Behind each finger drive in a prosthetic palm, something has to carry the motor and hold the lead screw's tail. That is this part; 600 a year.

Datum: the frame's flat rear wall is z = 0, rear is negative; the motor's axis is at (0, -1), the screw's at (0, 12).
- Motor: 12 mm face on z = 0, 3 mm shaft, M2 threads at (±4.5, -1), 4.5 deep.
- Frame: M2 threads at (±4.6, 5.5).
- Screw: its tail runs in a flanged bronze bush, 5.02 mm outside and 2 mm long, pressed in from the front.
- It must also close the screw's 12 mm housing tube, which ends at z = 0.
- When the finger reaches its open stop, the screw pushes rearward with up to 206 N.
- Gears turn from z -2.4 on, over the whole part.
- The next drive leaves a width of 17 mm.
- On two of the four drives, the frame's deck runs rearward past the motor's end of the part, at y = -8.5.

Only 2.4 mm is free in front of the gears, so this is a flat plate, 2 mm thick, with nothing standing out of it. All four M2 screws are countersunk.

The screw's push acts 6.5 mm from the frame screws and bends the plate along their line: 206 N x 6.5 mm = 1.34 N m. Taking the full width of both countersinks off the 14.8 mm leaves 5.6 mm, and a stress of about 360 MPa. That is on the safe side, as the countersinks taper. 7075-T6 bears it; 6061-T6, which yields near 275 MPa, would have no margin.

The outline is a slot shape, 14.8 x 27.8 mm, concentric with both axes. It covers the tube's end and stays inside the 17 mm. At y = -8.4 it clears the deck by only 0.1 mm, so the outline may come out under size, but not over.

Outline and openings are laser cut, and the four screw holes are countersunk from the rear. The bush's hole is then reamed to 5 mm in a jig, because it sets the gears' centre distance. The motor's shaft passes a 3.4 mm hole with clearance. Tumbling removes the burrs.

The part in FreeCAD (millimetres):

```python
"""Motor plate. It carries the motor, and keeps the tube and the screw in the chassis."""

import FreeCAD as App
import Part
from FreeCAD import Vector

SCREW_Y, MOTOR_Y = 12, -1
SCREW_BUSH_D = 5
MOTOR_HOLES = 9
PLATE_THICK, PLATE_HALF, PLATE_SCREW_Z = 2, 7.4, 4.6
PLATE_SCREW_Y = (SCREW_Y + MOTOR_Y) / 2


PLATE_SCREWS = [(side * x, y) for x, y in ((MOTOR_HOLES / 2, MOTOR_Y), (PLATE_SCREW_Z, PLATE_SCREW_Y)) for side in (1, -1)]  # into the motor, into the chassis


def plate_holes():
    d, countersink = 2.2, 4.6
    sink_depth = (countersink - d) / 2
    holes = [Part.makeCylinder(SCREW_BUSH_D / 2, PLATE_THICK, Vector(0, SCREW_Y, -PLATE_THICK))]
    for x, y in PLATE_SCREWS:
        at = Vector(x, y, -PLATE_THICK)
        holes.append(Part.makeCylinder(d / 2, PLATE_THICK, at))
        holes.append(Part.makeCone(countersink / 2, d / 2, sink_depth, at))
    return holes


right_bottom = Vector(PLATE_HALF, MOTOR_Y, 0)
right_top = Vector(PLATE_HALF, SCREW_Y, 0)
left_top = Vector(-PLATE_HALF, SCREW_Y, 0)
left_bottom = Vector(-PLATE_HALF, MOTOR_Y, 0)
outline = Part.Wire([
    Part.LineSegment(right_bottom, right_top).toShape(),
    Part.Arc(right_top, Vector(0, SCREW_Y + PLATE_HALF, 0), left_top).toShape(),
    Part.LineSegment(left_top, left_bottom).toShape(),
    Part.Arc(left_bottom, Vector(0, MOTOR_Y - PLATE_HALF, 0), right_bottom).toShape(),
])
plate = Part.Face(outline).extrude(Vector(0, 0, -PLATE_THICK))
plate = plate.cut(Part.makeCylinder(1.7, PLATE_THICK, Vector(0, MOTOR_Y, -PLATE_THICK)))
for cutter in plate_holes():
    plate = plate.cut(cutter)

result = plate.removeSplitter()
Part.show(result)
```
